- Brake shoe that stops the platter of a rotary table from turning while it is being machined.
- Distances are from the platter's axis, along the shoe's own level axis.
- It presses on a smooth iron band of 179 mm radius.
- It slides in a 14 mm bore in the housing, which opens at 192 mm and ends at 214 mm, where the wedge's own bore crosses it.
- A greased steel wedge, rising from below, drives it inwards. The wedge's face crosses the shoe's axis at 218 mm and leans 30° from vertical, further out towards the top.
- Gear teeth turn 10 mm below the shoe's axis, out to 188 mm.
- Force on the band: 22 kN, for 22,000 × 0.12 × 0.179 = 473 N m of hold.
- Stroke under 1 mm. Some coolant and oil may reach it.
- One per table, 30 tables a year.

This is a short plunger between a wedge and a turning band. I turn it from aluminium bronze: it slides on both iron and steel, and it carries 22,000 / 150 = 147 MPa in compression, plus up to 2,640 × 13 / 258 = 133 MPa in bending at the bore's mouth. The wedge also lifts it as it rises. With a friction of 0.1 on the greased face, which adds 5.7° to the 30°, that is 22,000 × tan 35.7° = 15,800 N, 4 mm past the bore's outer end: about 15,800 × 4 / 258 = 245 MPa in bending there, so 392 MPa with the compression. Many aluminium bronzes yield below that, so the bar must be of a grade with a proof strength above 400 MPa, such as hard-drawn CuAl10Ni5Fe4. Both places are to be tested.

The diameter is 13.8 mm, which gives 0.2 mm of play in the bore and keeps the shoe 3 mm above the gear teeth.

The outer end is milled to a 30° ramp that lies flat on the wedge. On the axis the shoe is 39 mm long, the distance from band to wedge; the ramp takes it from 42 mm at the top to 35 mm at the bottom. Lying on the wedge also keeps the shoe from turning.

The end on the band is left flat. Over its width the band falls away by only 0.13 mm, and the bronze should bed in. The edges are chamfered and tumbled.

CAD program (FreeCAD, mm):

```python
"""Front shoe. Z runs outwards along its axis, from 0 at the band, 179 mm from the platter's axis; +X is down."""

import FreeCAD as App
import Part
from FreeCAD import Vector

SHOE_D = 14
SHOE_L = 42
WEDGE_ANGLE = 30
RAMP_L = 39
SHOE_RAMP = App.Placement(Vector(0, 0, RAMP_L), App.Rotation(Vector(0, 1, 0), WEDGE_ANGLE))

shoe = Part.makeCylinder((SHOE_D - 0.2) / 2, SHOE_L)
rims = [e for e in shoe.Edges if isinstance(e.Curve, Part.Circle)]
shoe = shoe.makeChamfer(0.5, rims)

wedge = Part.makeBox(2 * SHOE_D, 2 * SHOE_D, SHOE_L, Vector(-SHOE_D, -SHOE_D, 0))
shoe = shoe.cut(wedge.transformed(SHOE_RAMP.toMatrix()))

result = shoe
Part.show(result)
```
